One of two side supports that carry the drum of a hose reel. 4,000 a year. Distances are from the drum's axis and from the support's outer face.

- A plastic bearing block bolts to the inner side. It has eight M8 inserts on a 57 mm circle, one straight below the axis; either set of four at quarter turns is in use. The guide arm is clamped on the outer side by the same screws.
- On the inlet side, a 40 mm shaft passes through on the axis.
- The base's flat top lies 299 mm below the axis and is about 200 mm wide. Its two M10 holes are 160 mm apart, 20 mm inward.
- The drum's rim, 270 mm in radius, turns 20 mm inward. On the inlet side, the head of a screw on the drum turns 16.5 mm inward, out to 83 mm from the axis.
- Loads: 300 N down at the axis, 19 N m about it, and 75 N sideways acting 370 mm above it.
- Hosed down daily.

The sideways pull decides the shape, because it bends the plate in its weak direction and moves the drum. I use 3 mm 304 sheet, laser cut, folded and welded at the foot's two ends. At the foot, a flat plate 202 mm wide has a second moment of area of 455 mm⁴. Edges folded 14 mm inward raise it to about 4,000 mm⁴ and still pass 6 mm clear of the rim and 2.5 mm clear of the screw head.

75 N acting 627 mm above the point where the edges deepen gives 47 N m, or about 140 MPa, two thirds of yield.

Near the base the edges deepen to 35 mm and stand on it as gussets. That is below the rim's circle, so they clear the drum. The foot is folded the same way and has 11 mm holes for the M10 screws.

An outward pull would lift loose gussets off the base, and the foot's flat fold would take 50 N m alone. Spread over its 186 mm that would be 180 MPa, but each of the two screws holds only some 50 mm of it, which makes about 330 MPa, half as much again as yield. So the foot runs on 5 mm past its fold at each end, to within 0.7 mm of the gussets, and is TIG welded to them along its top face, 26 mm a side.

Each screw then holds 1.8 kN, 14 mm from the fold. Even if the weld gives like a hinge and takes only half of that, the fold is down to about 165 MPa. Between the gusset and the rim of a 22 mm flange nut lie 7.5 mm of sheet: 0.9 kN on that arm, over 26 mm, gives about 175 MPa. Both stay below yield, by a sixth or more.

Eight 9 mm holes match all the inserts, so the four screws can move on by an eighth turn. The centre hole is 42 mm. Bends have a 3 mm inside radius. The piece is polished and passivated after welding.

The model, in CadQuery:

```python
"""Upright. X points from the axis down to the foot. The gussets stand on the base and are welded to the foot's ends."""

import cadquery as cq

AXIS_H = 315
M8_HOLE = 9
M10_HOLE = 11
BASE_H = 16
BASE_TOP_W = 202
CORNER_R = 6
UPRIGHT_T = 3
UPRIGHT_R = 71
UPRIGHT_EDGE, EDGE_FROM, GUSSET_H, GUSSET_SLOPE, GUSSET_TOE = 14, 15, 32, 10, 8.2
FOOT_DEPTH, FOOT_HOLE_IN, FOOT_PITCH = 35, 20, 160
FOOT_TOE = 5  # past the fold at each end, up to the gusset it is welded to
CENTRE_HOLE, SCREW_CIRCLE_R = 42, 28.5
INSERTS = 8  # a side, so that the four screws can be moved on by an eighth turn


def folded(start, end, outline, t):
    """A flange folded square, downward, from an edge of a plate that lies to its right under z = 0. The outline starts where the bend ends."""
    along = cq.Vector(*end, 0) - cq.Vector(*start, 0)
    part = (
        cq.Workplane("XZ")
        .rect(along.Length, -t, centered=False)
        .revolve(90, (0, -2 * t), (-1, -2 * t))
    )
    flange = (
        cq.Workplane(cq.Plane(origin=(0, t, -2 * t), xDir=(1, 0, 0), normal=(0, 1, 0)))
        .placeSketch(outline)
        .extrude(t)
    )
    place = cq.Plane(origin=(*start, 0), xDir=along, normal=(0, 0, 1))
    return cq.Workplane(obj=part.union(flange).val().moved(place.location))


bend = 2 * UPRIGHT_T
foot_x, foot_y = AXIS_H - BASE_H - bend, BASE_TOP_W / 2 - bend - 2
top, bottom = (EDGE_FROM, UPRIGHT_R + 2), (foot_x - 2, foot_y + 2)
length = (cq.Vector(*bottom, 0) - cq.Vector(*top, 0)).Length + GUSSET_TOE

low, high = UPRIGHT_EDGE - bend, FOOT_DEPTH - bend
edge = (
    cq.Sketch()
    .polygon([
        (0, 0),
        (length, 0),
        (length, high),
        (length - GUSSET_H, high),
        (length - GUSSET_H - GUSSET_SLOPE, low),
        (0, low),
        (0, 0),
    ])
    .vertices("not <Y")
    .fillet(CORNER_R / 2)
    .reset()
)
foot = (
    cq.Sketch()
    .polygon([
        (-FOOT_TOE, 0),
        (2 * foot_y + FOOT_TOE, 0),
        (2 * foot_y + FOOT_TOE, high),
        (-FOOT_TOE, high),
        (-FOOT_TOE, 0),
    ])
    .vertices(">Y")
    .fillet(CORNER_R / 2)
    .reset()
    .push([(foot_y + side * FOOT_PITCH / 2, FOOT_HOLE_IN - bend) for side in (-1, 1)])
    .circle(M10_HOLE / 2, mode="s")
    .reset()
)

plate = (
    cq.Workplane("XY")
    .moveTo(0, -UPRIGHT_R)
    .threePointArc((-UPRIGHT_R, 0), (0, UPRIGHT_R))
    .lineTo(*top)
    .lineTo(*bottom)
    .lineTo(foot_x, foot_y)
    .lineTo(foot_x, -foot_y)
    .lineTo(bottom[0], -bottom[1])
    .lineTo(top[0], -top[1])
    .close()
    .moveTo(0, 0)
    .circle(CENTRE_HOLE / 2)
    .polarArray(SCREW_CIRCLE_R, 0, 360, INSERTS)
    .circle(M8_HOLE / 2)
    .extrude(-UPRIGHT_T)
)
gusset = folded(top, bottom, edge, UPRIGHT_T)

result = (
    plate
    .union(gusset)
    .union(gusset.mirror("XZ"))
    .union(folded((foot_x, foot_y), (foot_x, -foot_y), foot, UPRIGHT_T))
)
```
